- Function: joins a leg's hip bracket to the pelvic tube of a load-carrying leg frame.
- Datum: the plate's inner face and the bracket's middle; heights from the hip joint's centre.
- Inside: a 2 mm spacer, then a tube wall 1.5 mm thick. M5 screws, 10 mm long, come from inside the tube at ±27 mm, heights 92 and 112.
- Outside: a bracket 72 mm wide, from height 49 to 151. It has two M8 screws at ±20 mm, height 61, and two M4 at ±28 mm, height 143. It is 10 mm thick at the M8 screws, which are 18 mm long. Below height 49 the bracket steps in under the plate's lower edge, to 1 mm from the inner face, so the plate can reach no lower.
- Load: 1,000 N upward at the joint's centre, 45 mm behind the middle and 3 mm inboard of the inner face.
- Worn outdoors. 200 a year.

All screws end in this plate, so thread length sets its thickness. At 8 mm the M8 screws get one diameter of thread and end flush with the inner face. The M5 screws reach 10 − 3.5 = 6.5 mm in.

The load runs almost in the plate's own plane, only 3 mm off its face, so it hardly bends the plate. In that plane, 1,000 N × 45 mm adds 391 N to the 250 N on each M5 screw. The worst one takes about 630 N, which is 630 / (5 × 1.5) = 84 MPa on the tube's wall. That suits 6061-T6 for plate and tube alike.

The outline, 84 mm wide and from height 49 to 165, is laser cut. A single window winds between the screws and leaves side rails 9 mm wide. The eight threads are drilled and tapped in a jig, and the plate is then anodised.

The model, in CadQuery:

```python
"""Hip plate."""

import cadquery as cq

BRACKET_FOOT = 49
HIP_PLATE_W, HIP_PLATE_TOP, HIP_PLATE_T = 84, 165, 8
LOW_SCREWS = [(x, 61) for x in (-20, 20)]
TOP_SCREWS = [(x, 143) for x in (-28, 28)]
BAND_SCREWS = [(x, y) for x in (-27, 27) for y in (92, 112)]
HIP_WINDOW = [(11, 57, 4), (11, 72, 4), (33, 72, 4), (33, 84, 4), (20, 84, 4), (20, 120, 4), (33, 120, 4), (33, 136, 4), (21, 136, 4), (21, 147, 4)]


def outline(corners, thickness):
    """A polygon through (x, y), or (x, y, radius) where the corner is rounded."""
    shape = cq.Workplane("XY").polyline([c[:2] for c in corners]).close().extrude(thickness)
    for x, y, *radius in corners:
        if radius:
            corner = cq.selectors.NearestToPointSelector((x, y, thickness / 2))
            shape = shape.edges(corner).fillet(radius[0])
    return shape


def both_sides(half):
    """The mirror image of a row of points, then the row itself."""
    return [(-x, *rest) for x, *rest in reversed(half)] + list(half)


half = HIP_PLATE_W / 2
plate = outline(
    both_sides([(half, BRACKET_FOOT, 3), (half, HIP_PLATE_TOP - 6, 3), (half - 8, HIP_PLATE_TOP, 3)]),
    HIP_PLATE_T,
).cut(outline(both_sides(HIP_WINDOW), HIP_PLATE_T))
for points, size in ((LOW_SCREWS, 8), (TOP_SCREWS, 4), (BAND_SCREWS, 5)):
    plate = plate.faces(">Z").workplane(origin=(0, 0, 0)).pushPoints(points).hole(size)

result = plate
```
